- One of two equal halves that shut the cable room in a robot's round base.
- Heights are from the base's underside. A cast ring of 232 mm radius carries M6 threads at 50 mm height, 72° apart, three for each half, the first 5.8° from the front.
- The halves meet at the front. At the rear each ends in a recess of the base's back wall, about 155° round from the front.
- Above, the turning column's rim is a flat face at 199 mm. A rubber lip seal, stretched round the top edge, runs on it.
- A sponge tape on the ring seals the lower edge, and push-on profiles for 2 mm sheet seal the ends.
- The foot's screw heads reach 39 mm high; each half must come off sideways over them with the robot standing.
- IP54, spatter, the odd kick. 2,400 a year.

The end profiles fit 2 mm sheet, and that thickness also stands a kick. DC01 rolls evenly, so each half is laser cut flat with its holes, rolled to a 232 mm inside radius and powder coated. Nothing is welded or drawn.

The height follows from the neighbours. The lower edge lies at 41 mm, 2 mm above the foot's screw heads, so the cover slides off over them. The upper edge lies at 196 mm, 3 mm under the turning rim, a gap that the lip seal bridges. That makes the sheet 155 mm high.

Each half spans 154.2°. At the front this leaves about 5.7 mm between the two, which the sealing beads on both ends fill.

Three 7 mm holes, 72° apart and 9 mm above the lower edge, take the M6 screws. The extra millimetre allows for spread in the rolled radius. The screws sit low, just under the tape, and pull the sheet against it.

CAD program (build123d, mm):

```python
"""Base cover. One half of the drum round the A1 cable loop, symmetric about x."""

import math
from typing import Callable, NamedTuple
from build123d import *

class Holes(NamedTuple):
    """Like holes in one face, whose z points out of the metal."""
    face: Plane
    at: list
    d: float
    depth: float
    kind: str = "through"  # through, tap, tap through, ream, ream through, countersunk
    seat: tuple = ()  # spot face or counterbore that ends on the face: diameter, height
    fine: float = 0  # pitch, if not coarse
    sink: float = 0  # diameter of a countersink


class Bore(NamedTuple):
    """A flat-bottomed round recess under a face, with its lead-in chamfer."""
    face: Plane
    d: float
    depth: float
    lead: float = 0


class Notch(NamedTuple):
    """A mastering notch: a 90 degree V along the x of a face."""
    face: Plane
    length: float
    depth: float = 1.5


class Pocket(NamedTuple):
    """A milled recess under a face; shape gives its sketch."""
    face: Plane
    shape: Callable
    depth: float


def polar(r, angle):
    return r * math.cos(math.radians(angle)), r * math.sin(math.radians(angle))


def radial(r, angle, z):
    return Plane((*polar(r, angle), z), (0, 0, 1), (*polar(1, angle), 0))


UP = (0, 0, 1)
MIDDLE = [(0, 0)]
PITCH = {3: 0.5, 4: 0.7, 5: 0.8, 6: 1, 8: 1.25, 10: 1.5, 12: 1.75, 16: 2}
DRAFT = 1.5
DRUM_R, DRUM_SHEET, DRUM_Z, DRUM_ARC = 232, 2, (41, 196), 154.2  # the covers slide off over the foot bolts' heads
DRUM_SCREW_Z, DRUM_SCREW_ANGLES, DRUM_HOLE = 50, (5.8, 77.8, 149.8), 7


def outline(corners):
    """A sketch inside corners (x, y) or (x, y, radius)."""
    with BuildSketch() as shape:
        Polygon(*[c[:2] for c in corners], align=None)
        for x, y, radius in (c for c in corners if len(c) > 2):
            fillet(shape.vertices().sort_by_distance((x, y, 0))[0], radius)
    return shape.sketch


def oblong(x0, x1, y0, y1, radius=0):
    return outline([(x, y, radius) if radius else (x, y) for x, y in ((x0, y0), (x1, y0), (x1, y1), (x0, y1))])


def upright_slots(width, centres, points):
    with BuildSketch() as shape:
        with Locations(*points):
            SlotCenterToCenter(centres, width, 90)
    return shape.sketch


def prism(shape, z0, z1, plane=Plane.XY, edge=0):
    with BuildPart() as feature:
        extrude(Plane.XY.offset(z0) * shape, z1 - z0, dir=UP)
        if edge:
            fillet(feature.edges().group_by(Axis.Z)[0] + feature.edges().group_by(Axis.Z)[-1], edge)
    return plane.location * feature.part


def drafted(shape, z0, z1, edge=0, plane=Plane.XY, draft=DRAFT):
    """A sketch drawn from z0 to z1 with draft; the far edge is rounded."""
    with BuildPart() as feature:
        extrude(shape, abs(z1 - z0), taper=draft)
        if edge:
            fillet(feature.faces().sort_by(Axis.Z)[-1].edges(), edge)
        if z1 < z0:
            mirror(about=Plane.XY, mode=Mode.REPLACE)
    return plane.offset(z0).location * feature.part


def turned(profile, plane=Plane.XY):
    """A profile of (radius, z) or (radius, z, fillet), revolved about the plane's z."""
    with BuildPart() as feature:
        revolve(Plane.XZ * outline(profile), Axis.Z)
    return plane.location * feature.part


def tap_drill(h):
    return round(h.d - (h.fine or PITCH[h.d]) + 0.01, 1)


def drilled_depth(h):
    """How deep the drill's full diameter goes under a thread or a reamed hole."""
    return h.depth + (3 * (h.fine or PITCH[h.d]) if h.kind == "tap" else 1.5 if h.kind == "ream" else 0)


def flat_list(cuts):
    if isinstance(cuts, (Holes, Bore, Notch, Pocket)):
        return [cuts]
    return [c for group in (cuts.values() if isinstance(cuts, dict) else cuts) for c in flat_list(group)]


def machine(*cuts):
    """Takes pockets, notches, bores and holes out of the part that is being built."""
    for c in flat_list(cuts):
        if isinstance(c, Pocket):
            add(prism(c.shape(), -c.depth, 0, c.face), mode=Mode.SUBTRACT)
            continue
        if isinstance(c, Notch):
            add(drafted(Rot(0, 0, 90) * upright_slots(2 * c.depth + 0.2, c.length, MIDDLE), 0.1, 0.03 - c.depth, 0, c.face, 45), mode=Mode.SUBTRACT)
            continue
        r = c.d / 2
        if isinstance(c, Bore):
            mouth = [(r, -c.lead), (r + c.lead + 0.05, 0.05), (0, 0.05)] if c.lead else [(r, 0), (0, 0)]
            add(turned([(0, -c.depth), (r, -c.depth), *mouth], c.face), mode=Mode.SUBTRACT)
            continue
        bottom = [(0, -c.depth - 0.1), (r, -c.depth - 0.1)]
        if c.kind in ("tap", "ream"):
            core, deep = tap_drill(c) / 2 if c.kind == "tap" else r - 0.04, drilled_depth(c)
            bottom = [(0, -deep - 0.6 * core), (core, -deep), (core, -c.depth), (r, -c.depth)]
        mouth = [(r, 0.5), (0, 0.5)]
        if c.seat:
            mouth = [(r, 0), (c.seat[0] / 2, 0), (c.seat[0] / 2, c.seat[1]), (0, c.seat[1])]
        if c.kind == "countersunk":
            mouth = [(r, r - c.sink / 2), (c.sink / 2, 0), (0, 0)]
        hole = turned(bottom + mouth)
        add([c.face.location * Pos(x, y) * hole for x, y in c.at], mode=Mode.SUBTRACT)


r, middle = DRUM_R, DRUM_SCREW_ANGLES[1]
with BuildPart() as cover:
    revolve(Plane.XZ.rotated((0, 0, -DRUM_ARC / 2)) * oblong(r, r + DRUM_SHEET, *DRUM_Z), Axis.Z, DRUM_ARC)
    machine([Holes(radial(r + DRUM_SHEET, a - middle, DRUM_SCREW_Z), MIDDLE, DRUM_HOLE, 3) for a in DRUM_SCREW_ANGLES])

result = cover.part
```
